Forty of these a year swing the fingers of an underwater gripper; two work side by side on each finger. The part turns about a fixed pivot, which is the datum. The finger's joint is 52 mm from it, and a parallel link of the same length guides the finger. At both points an M4 screw clamps the part against the end of a 6 mm steel sleeve. A 4 mm steel pin drives it, moving fore and aft on a straight line 14.5 mm inboard of the pivot. When the pin is 6.8 mm behind the pivot, the finger's joint must lie 20° outward of straight ahead; when it is 6.8 mm in front, 70°. The pin can overrun by 1.5 mm at each end. It pushes with up to 255 N along its line. The hand's centreline, with a mirrored part beyond it, is 24 mm inboard. Sea water.

The pin runs straight while the part turns, so their distance changes from 14.5 to 16.7 mm. That calls for a bell crank with a slot. The short arm stands at 135° to the long one, which puts the pin's travel evenly about the pivot and gives the 50° swing. The slot is 4.3 mm wide, and runs 0.3 mm past the pin's nearest and farthest places.

At mid-stroke the arm's tip reaches 22.5 mm inboard, so the mirrored cranks pass 3 mm apart.

At the end of the overrun the pin's moment is 255 × 19.2 = 4,900 N mm. Across the pivot's eye, 11 mm wide and 3 mm thick with a 4.1 mm hole, that gives 4,900 / 57 = 86 MPa, well within 6061-T6.

The flat outline suits the laser. The eyes are drilled afterwards in a jig, because unequal links would twist the finger. Hard anodising protects the slot from the rubbing pin.

The model, in CadQuery:

```python
"""Outer link. A bell crank: the driving pin runs in the slot of its short arm."""

import math
import cadquery as cq


def cos(degrees):
    return math.cos(math.radians(degrees))


def sin(degrees):
    return math.sin(math.radians(degrees))


OUTER_PIVOT = (24, 20)
LINK_L = 52
LINK_T = 3
LINK_W = 11
LINK_SHUT = 20
LINK_SWING = 50
PIN_X = 9.5
PIN_D = 4
STROKE = 2 * (OUTER_PIVOT[0] - PIN_X) * sin(LINK_SWING / 2) / cos(LINK_SWING / 2)
OVERRUN = 1.5  # the pin's room past each end of its stroke

CRANK_ANGLE = 90 + LINK_SHUT + LINK_SWING / 2
CRANK_SLOT = (OUTER_PIVOT[0] - PIN_X - 0.3, math.hypot(OUTER_PIVOT[0] - PIN_X, STROKE / 2 + OVERRUN) + 0.3)

crank = (
    cq.Workplane("XY")
    .moveTo(CRANK_SLOT[1] / 2, 0)
    .slot2D(CRANK_SLOT[1] + LINK_W, LINK_W)
    .moveTo(sum(CRANK_SLOT) / 2, 0)
    .slot2D(CRANK_SLOT[1] - CRANK_SLOT[0] + PIN_D + 0.3, PIN_D + 0.3)
    .extrude(LINK_T)
    .rotate((0, 0, 0), (0, 0, 1), CRANK_ANGLE)
)

link = (
    cq.Workplane("XY")
    .moveTo(LINK_L / 2, 0)
    .slot2D(LINK_L + LINK_W, LINK_W)
    .extrude(LINK_T)
    .union(crank)
    .faces(">Z")
    .workplane(origin=(0, 0, LINK_T))
    .pushPoints([(0, 0), (LINK_L, 0)])
    .hole(4.1)
)

result = link
```
